- The journal on which one end of a tilt link swings, held on one side only.
- Datum: the bare inner face of a 15 mm aluminium plate.
- An M12 screw comes through the plate on the pivot's axis. Its nut and a 37 mm washer clamp the sleeve to the plate with 25 kN.
- The link is 12 mm thick and lies from 4.5 to 16.5 mm off the plate. Its PTFE-lined bush has an 18 mm bore and a 26 mm flange, 1 mm thick, on the plate's side.
- Leave 0.5 mm of side play at each face of the bushed link.
- Estimated load: 6.6 kN across the axis at the link's middle, 10.5 mm off the plate. At two of the four sleeves the link swings through more than 100 degrees.
- Outdoors; 1200 a year, four on each lifter.

The overhung load tips the sleeve with 6.6 kN x 10.5 mm = 69 N m. On a plain 18 mm end, clamping and tipping together would press the aluminium with about 335 MPa at the edge, and it would yield. A collar of 34 mm spreads this. Being only 3 mm thick it flexes, so I count on no more than 3 mm round the journal, or 24 mm across: 75 MPa from the clamp, plus or minus 55 MPa from the tipping. The joint therefore stays closed all round, with at most 130 MPa on the aluminium.

Friction at 0.15 holds only 3.8 kN of the 6.6 kN across the axis. The sleeve can therefore shift by about 0.1 mm, until its bore bears on the screw. Even the whole 6.6 kN would shear the screw's 84 mm² with only 78 MPa.

The collar is 3 mm thick, which with the play and the bush's flange puts the link at 4.5 mm. The whole sleeve is 17 mm long, so the washer clamps the sleeve and leaves the link free. The journal is 17.94 mm for the 18 mm bush, and the bore 12.1 mm for the screw.

Its wall is only 2.9 mm and carries about 180 MPa from the clamp alone, so I use 42CrMo4. It is turned from bar and zinc plated.

CAD program (CadQuery, mm):

```python
"""Pivot sleeve. Its screw draws the collar on to the bare plate at Z = 0 with 25 kN, which takes the link's overhang."""

import cadquery as cq

BUSH_FLANGE_T = 1
INNER_PIN_D = 18
LINK_PLAY = 0.5  # at each face of the link; it takes up the difference in width between the two welded frames that the links join
COLLAR_D = 34
COLLAR_T = 3
PIVOT_SCREW = 12
INNER_LINK_T = 12
SLEEVE_L = COLLAR_T + INNER_LINK_T + BUSH_FLANGE_T + 2 * LINK_PLAY

SLEEVE_D, SLEEVE_BORE = INNER_PIN_D - 0.06, PIVOT_SCREW + 0.1

r, collar = SLEEVE_D / 2, COLLAR_D / 2

# corners (r, z), revolved about Z
result = (
    cq.Workplane("XZ")
    .polyline([(SLEEVE_BORE / 2, 0), (collar - 0.4, 0), (collar, 0.4), (collar, COLLAR_T), (r, COLLAR_T), (r, SLEEVE_L - 0.4), (r - 0.4, SLEEVE_L), (SLEEVE_BORE / 2, SLEEVE_L)])
    .close()
    .revolve(360, (0, 0, 0), (0, 1, 0))
)
```
